A sealed motor module hands its torque down to an open gearbox through this shaft, at 106 rpm. All heights are in mm above the underside of the gearbox's top plate.

- Driven wheel: 44 teeth, module 0.5, 20°, shift -0.3, from -9.3 to -6.3; centre distance 14.75.
- Top plate: a 9.0 mm hole, through which the shaft's lower end must pass when the module is fitted.
- Module housing: starts at 0.2, with a 3.3 mm bore.
- O-ring 3 x 1, centred at 2.1, in a 4.75 mm seat.
- Bush: bore 3.00, from 2.8 to 6.8, with a flat upper face.
- A moulded acetal wheel from 16.3 to 22.1, with a 2.52 mm bore, drives the shaft.
- Upper bearing: a 2.1 mm blind hole from 22.5 to 24.9.
- Worst tooth force on the lower end: 25 N.
- The shaft must not drop out or rise. It meets damp air below the seal.
- 20,000 a year.

The centre distance gives 2 × 14.75/0.5 - 44 = 15 teeth, with a shift of +0.3 to match the wheel. The tips are then 8.8 mm across and just pass the 9 mm hole. The teeth are 3.8 mm long and overlap the wheel by 0.4 mm at each end.

I turn the shaft from 303 stainless, which cuts well and doesn't rust under the seal, and hob the pinion on it. It runs at 2.96 mm in the bush.

A 6 mm collar under the housing stops it from rising. A circlip above the bush stops it from dropping. Its groove is shallow, 2.8 mm across at the bottom, because the overhung pinion bends the shaft most near there. 25 N along the pitch circle is 27 N on the tooth, and this gives about 300 N mm/2.16 mm³ = 140 N/mm².

A 2.6 mm knurl grips the acetal wheel. The tip is 2 mm, for the upper bearing.

The shaft goes in from below, through the O-ring, which its seat closes to about 4.75 - 2 × 1 = 2.75 mm. A square 2.96 mm shoulder below the knurl would stand 0.1 mm proud of that all round and could cut the ring. So a 20° lead-in, 0.5 mm long, widens the shaft there from 2.6 to 2.96 mm, and I ask for the groove's edges to be free of burrs, as they pass the ring too. This leaves the wheel no flat shoulder, so it is pressed on to a gauge: the pinion's end rests on the press, and a punch with a 2.4 mm deep hole stops on the shaft's tip, which leaves the top of the wheel at 24.5 - 2.4 = 22.1.

The part in FreeCAD (millimetres):

```python
"""Module pinion shaft, upright along z; the underside of the gearbox's top plate is at z = TOP_Z."""

import math
import FreeCAD as App
import Part
from FreeCAD import Vector


def polar(centre, radius, angle):
    return Vector(centre[0] + radius * math.cos(math.radians(angle)), centre[1] + radius * math.sin(math.radians(angle)), 0)


def slope(angle):
    return math.tan(math.radians(angle))


TOP_Z = 33.7
STAGES = [(1, 11, 34), (0.6, 14, 50), (0.5, 15, 54), (0.5, 15, 44), (0.5, 16, 42), (0.5, 18, 46), (0.5, 16, 48)]  # 2346 : 1 in all
STAGE_SHIFT = [0.35, 0.3, 0.3, 0.3, 0.2, 0, 0.2]  # profile shift of the pinion; its wheel has the opposite
BACKLASH = 0.05  # off each gear's teeth
MODULE_BUSH = (3, 6, 4, 9, 1.5)
JOURNAL_PLAY = 0.04
CARRIER_Z = 56.2
CARRIER_T = 2
CARRIER_TOP = CARRIER_Z + CARRIER_T
FAST_PIN = 2
DRIVE_Z = (50, 52.7, CARRIER_Z - 0.4)  # wheel, hub
MODULE_PINION_Z, COLLAR_D, KNURL_D = (24, 27.8), 6, 2.6
SEAL_LEAD = 0.5  # length of the 20 degree lead-in below the knurl; it opens the O-ring as the shaft goes in
CLIP_GROOVE, CLIP_SLOT = 2.8, 0.5  # DIN 471; a shallow groove, as the overhung pinion bends the shaft most beside its bush; no burrs, as it passes the O-ring
MODULE_BUSH_Z = 39
CLIP_Z = MODULE_BUSH_Z + MODULE_BUSH[4] + 0.05


def turned(profile):
    """Revolves a half section (radius, z) about z."""
    points = [Vector(r, 0, z) for r, z in profile]
    face = Part.Face(Part.makePolygon(points + points[:1]))
    return face.revolve(Vector(0, 0, 0), Vector(0, 0, 1), 360)


def involute(module, teeth, shift=0, thin=BACKLASH):
    """A 20 degree spur gear with a tooth on +x."""
    pitch = module * teeth / 2
    base, tip, root = pitch * math.cos(math.radians(20)), pitch + module * (1 + shift), pitch - module * (1.25 - shift)
    start = base if base > root + 0.1 else root
    middle = 0.55 * start + 0.45 * tip

    def half(r):
        pressure = math.acos(min(base / r, 1))
        return math.degrees((module * (math.pi / 2 + 2 * shift * slope(20)) - thin) / (2 * pitch) + slope(20) - math.radians(20) - math.tan(pressure) + pressure)

    edges = []
    for k in range(teeth):
        def at(r, angle):
            return polar((0, 0), r, k * 360 / teeth + angle)

        if start > root:
            edges.append(Part.LineSegment(at(root, -half(start)), at(start, -half(start))).toShape())
        edges.append(Part.Arc(at(start, -half(start)), at(middle, -half(middle)), at(tip, -half(tip))).toShape())
        edges.append(Part.Arc(at(tip, -half(tip)), at(tip, 0), at(tip, half(tip))).toShape())
        edges.append(Part.Arc(at(tip, half(tip)), at(middle, half(middle)), at(start, half(start))).toShape())
        if start > root:
            edges.append(Part.LineSegment(at(start, half(start)), at(root, half(start))).toShape())
        edges.append(Part.Arc(at(root, half(start)), at(root, 180 / teeth), at(root, 360 / teeth - half(start))).toShape())
    return Part.Face(Part.Wire(edges))


def pinion(stage):
    return involute(STAGES[stage][0], STAGES[stage][1], STAGE_SHIFT[stage])


def module_shaft_profile():
    """Half section of the module's output shaft above its teeth."""
    r, knurl, end = (MODULE_BUSH[0] - JOURNAL_PLAY) / 2, KNURL_D / 2, FAST_PIN / 2
    z1, collar, top = MODULE_PINION_Z[1], TOP_Z + 0.05, CARRIER_TOP
    return [(0, z1), (COLLAR_D / 2, z1), (COLLAR_D / 2, collar), (r, collar), (r, CLIP_Z), (CLIP_GROOVE / 2, CLIP_Z), (CLIP_GROOVE / 2, CLIP_Z + CLIP_SLOT), (r, CLIP_Z + CLIP_SLOT),
            (r, DRIVE_Z[0] - SEAL_LEAD), (knurl, DRIVE_Z[0]), (knurl, DRIVE_Z[2] - 0.6), (end, DRIVE_Z[2]), (end, top - 0.3), (end - 0.3, top), (0, top)]


z0, z1 = MODULE_PINION_Z
teeth = pinion(3).translated(Vector(0, 0, z0)).extrude(Vector(0, 0, z1 - z0))
shaft = turned(module_shaft_profile()).fuse(teeth).removeSplitter()

result = shaft
Part.show(result)
```
